Combustion air has to cross beneath a firebox without mixing with air in the blower's bay. Design the duct that does this. Use y back from the stove's front edge, z from the hearth and x from the centreline.

The firebox floor above has its underside at z 113. The back wall's inner face is y 489 and the side walls' are x ±299, with 5 mm inside radii in the rear corners. Air enters by a port in each side, 48 long and 44 high, centred at y 447, z 86. It leaves upward through a floor port 66 wide, y 462–489, at mid-width, to burner jets totalling 1,508 mm².

The blower's scrolls reach back to y 416. Their outlets run on below to the back wall, with their top at z 45. Joints are welded and then stove-painted. We build 1,500 stoves a year, each with one.

Floor, back and sides already exist, so the duct needs only a front and a bottom. One L-shaped sheet welded into the corner supplies both. It is 2 mm S235, laser-cut with a single bend, since it carries only air.

The front face is at y 420, 4 mm behind the scrolls, and the underside is at z 58, 13 mm above the blower outlets. Inside that leaves 67 x 53 mm, or about 3,550 mm², more than twice the jets' area, and both side ports open fully into it.

The length is 597 mm, which gives 0.5 mm at each end for fitting. The rear corners of the bottom are rounded to 5 mm to follow the wall's bends, so the weld has no large gap to fill.

The model, in CadQuery:

```python
"""Rear intake. Runs under the floor port from side to side, over the blower's outlets."""

import cadquery as cq

SHEET = 2
PLATE = 5
BOX_X = 304
BACK = 494
FLOOR = 118
INNER_X = BOX_X - PLATE
INNER_BACK = BACK - PLATE
SOFFIT = FLOOR - PLATE
SEAM = 0.5
INTAKE_Y = 420
INTAKE_Z = 58


intake = (
    cq.Workplane("YZ")
    .moveTo(INTAKE_Y, SOFFIT)
    .lineTo(INTAKE_Y, INTAKE_Z + 2 * SHEET)
    .tangentArcPoint((2 * SHEET, -2 * SHEET), relative=True)
    .lineTo(INNER_BACK, INTAKE_Z)
    .lineTo(INNER_BACK, INTAKE_Z + SHEET)
    .lineTo(INTAKE_Y + 2 * SHEET, INTAKE_Z + SHEET)
    .tangentArcPoint((-SHEET, SHEET), relative=True)
    .lineTo(INTAKE_Y + SHEET, SOFFIT)
    .close()
    .extrude(INNER_X - SEAM, both=True)
    .edges("|Z")
    .edges(">Y")
    .fillet(PLATE)
)

result = intake
```
